Job: carry the gate driver's pulses, a few amps, from one ring lug to two copper tracks inside a power module. Both tracks should see the same path.

All positions are from the module's centre, heights from the heat sink. The lug is held by an M4 screw at (-20, -20), contact face at about 25 mm, with a nut under your part. The tracks run along x at y = -23 to -19, top at 4.2 mm. One starts at x = 2.5 and the other at x = -2.5, going outwards. Resistor chips stand on them from 6.7 mm out. Joints are soldered.

A housing comes down over the soldered part. Resin then holds the part at y = -25.8, between heights 17 and 23.2 mm. The lower part sits in silicone gel and must give a little as things warm up. Quantity: 50,000 yearly.

With only pulses to carry, stiffness matters more than section: a thin strip spares the solder joints. I stamp 0.8 mm copper and nickel plate it. The tab stays upright until the housing is on, then folds over the nut.

The tab is 9 mm wide, which leaves 2.2 mm beside a 4.6 mm hole. The hole is stretched to 5.2 mm along the tab for scatter in the fold. The riser has a 2 mm hole, half way up the resin, so that a pull is held by form as well as by the bond.

Below, a bar 3.5 mm wide runs level at 12.5 mm height and flexes with the heat. It ends in two legs, each 3 mm wide, at x = -4.6 and 4.6. They straddle the gap between the tracks, so the two paths differ by only 9.2 mm of bar. Their 2.4 mm feet lie wholly on the tracks, 0.6 mm clear of the resistors.

The part in FreeCAD (millimetres):

```python
"""Gate terminal."""

import math
import FreeCAD as App
import Part
from FreeCAD import Vector

BASE_T = 3
DECK_Z = 24
CERAMIC_T = 0.38
SOLDER_T, JOINT_T = 0.2, 0.1  # solder under a substrate, and under chips and feet
COPPER_T = 0.3
BACK_Z = BASE_T + SOLDER_T
CERAMIC_Z = BACK_Z + COPPER_T
TRACK_Z = CERAMIC_Z + CERAMIC_T
CHIP_Z = TRACK_Z + COPPER_T + JOINT_T


class SMALL_TAB:
    t = 0.8
    r = 0.8
    w = 9
    hole = 4.6
    riser = 5.8
    tip = 6
    z = DECK_Z


HOLE_STRETCH = 0.6  # the holes are oblong, for the scatter of the fold
KEY_D = 2  # hole in a riser that keys it into its potting


class GATE:
    tab = SMALL_TAB
    x = -20
    y = -20
    run_z = 12.5
    bar_y = (-24, -20.5)
    legs_x = (-4.6, 4.6)
    leg_y = -18.8
    leg_w = 3
    foot = -2.4


GEL_Z = 17  # level of the silicone gel, with air above for it to swell


def bent_strip(path, t, r, width, x):
    """Sheet of thickness t and inside radius r along a middle line in y, z.

    The strip is centred on x, and its bends are right angles.
    """
    axis = Vector(1, 0, 0)
    points = [Vector(x - width / 2, y, z) for y, z in path]
    runs = [(b - a).normalize() for a, b in zip(points, points[1:])]
    edges = []
    # The two sides of the sheet
    for d in (t / 2, -t / 2):
        start = points[0] + axis.cross(runs[0]) * d
        for corner, u, v in zip(points[1:-1], runs, runs[1:]):
            centre = corner + (v - u) * (r + t / 2)
            radius = r + t / 2 - d * axis.dot(u.cross(v))
            a, b = centre - v * radius, centre + u * radius
            mid = centre + (u - v).normalize() * radius
            edges += [Part.LineSegment(start, a).toShape(), Part.Arc(a, mid, b).toShape()]
            start = b
        end = points[-1] + axis.cross(runs[-1]) * d
        edges.append(Part.LineSegment(start, end).toShape())
    # The two ends
    for point, run in ((points[0], runs[0]), (points[-1], runs[-1])):
        half = axis.cross(run) * (t / 2)
        edges.append(Part.LineSegment(point - half, point + half).toShape())
    outline = Part.Wire(Part.sortEdges(edges)[0])
    return Part.Face(outline).extrude(Vector(width, 0, 0))


def terminal_path(s):
    """Corners of a terminal's middle line in y, z: tip, fold, knee, hip, heel, toe."""
    top, low, riser_y = s.tab.z + s.tab.t / 2, CHIP_Z + s.tab.t / 2, s.y - s.tab.riser
    toe_y = s.leg_y + math.copysign(s.tab.r + s.tab.t / 2, s.foot) + s.foot
    return [(s.y + s.tab.tip, top), (riser_y, top), (riser_y, s.run_z),
            (s.leg_y, s.run_z), (s.leg_y, low), (toe_y, low)]


def bar_ends(s):
    """The cross bar reaches from the riser to both legs."""
    return (min(s.x - s.tab.w / 2, s.legs_x[0] - s.leg_w / 2),
            max(s.x + s.tab.w / 2, s.legs_x[1] + s.leg_w / 2))


def key_z(tab):
    """Half way up the potting."""
    return (GEL_Z + tab.z - tab.r) / 2


def slot(x, y, z, stretch, d, height):
    """Upright oblong of width d, stretched along y."""
    r, h = d / 2, stretch / 2
    a, b = Vector(x + r, y - h, z), Vector(x + r, y + h, z)
    c, e = Vector(x - r, y + h, z), Vector(x - r, y - h, z)
    outline = Part.Wire([
        Part.LineSegment(a, b).toShape(),
        Part.Arc(b, Vector(x, y + h + r, z), c).toShape(),
        Part.LineSegment(c, e).toShape(),
        Part.Arc(e, Vector(x, y - h - r, z), a).toShape(),
    ])
    return Part.Face(outline).extrude(Vector(0, 0, height))


s = GATE

tab, path, (left, right) = s.tab, terminal_path(s), bar_ends(s)
middle = (sum(s.bar_y) / 2, s.run_z)

# Tab and riser, legs, cross bar
riser = bent_strip([*path[:3], middle], tab.t, tab.r, tab.w, s.x)
legs = [bent_strip([middle, *path[3:]], tab.t, tab.r, s.leg_w, x) for x in s.legs_x]
bar = Part.makeBox(right - left, s.bar_y[1] - s.bar_y[0], tab.t,
                   Vector(left, s.bar_y[0], s.run_z - tab.t / 2))
strap = bar.multiFuse([riser, *legs]).removeSplitter()

# Round inside corners, key hole, screw hole
corners = [e for e in strap.Edges
           if isinstance(e.Curve, Part.Line) and abs(e.Curve.Direction.z) > 0.999
           and abs(e.CenterOfMass.z - s.run_z) < tab.t
           and left + tab.t < e.CenterOfMass.x < right - tab.t]
strap = strap.makeFillet(tab.t / 2, corners)
strap = strap.cut(Part.makeCylinder(KEY_D / 2, 2 * tab.t,
                                    Vector(s.x, s.y - tab.riser - tab.t, key_z(tab)),
                                    Vector(0, 1, 0)))
strap = strap.cut(slot(s.x, s.y, tab.z, HOLE_STRETCH, tab.hole, tab.t))

result = strap
Part.show(result)
```
